- A wire spool stands on an upright shaft that runs in two angular contact bearings, back to back. This part keeps their inner rings apart and turns with them at up to 2,790 rpm.
- Datum: the shaft's shoulder, measured downward. The upper bearing lies from 0 to 20 mm and the lower from 75 to 95 mm; a lock nut below clamps the stack.
- Shaft: 50 mm journal.
- Inner rings: their faces reach out to about 63 mm diameter.
- Around it stands a fixed spacer with an 80 mm bore, which keeps the outer rings 55 mm apart.
- The bearings are matched to give 600 N of preload when both distances are equal. A longer inner distance slackens them, and a shorter one tightens them.
- Sealed from coolant.
- Needed: 80 a year.

The bearings get their 600 N only if this sleeve is exactly as long as the outer spacer. Both are turned from C45 tube, and their ends are ground together to the same 55 mm. The lock nut can then be tightened fully without setting the preload by feel.

- **Bore 50.05 mm:** it slides over the 50 mm journal and can sit at most 0.025 mm off centre. At 2,790 rpm (292 rad/s) that makes 0.37 kg × 0.000025 m × 292² = 0.8 N of unbalance, which is negligible.
- **Outside 60 mm:** the wall of about 5 mm bears on the inner rings without reaching past their faces. It leaves 10 mm to the fixed spacer.
- **Edges:** chamfered 0.5 mm, so that a burr cannot tilt a ring.
- **Material:** plain steel expands with the shaft and the rings. The sleeve only carries clamping force, so it is left unhardened.

CAD program (CadQuery, mm):

```python
"""Spool inner spacer. z = 0 is its lower end, 75 mm below the shaft's shoulder, and z points up."""

import cadquery as cq

REEL_JOURNAL = 50
REEL_SPACER = 55


def spacer(bore, outside, width):
    return (
        cq.Workplane("XY")
        .circle(outside / 2)
        .circle(bore / 2)
        .extrude(width)
        .edges("%CIRCLE")
        .chamfer(0.5)
    )


result = spacer(REEL_JOURNAL + 0.05, 60, REEL_SPACER)
```
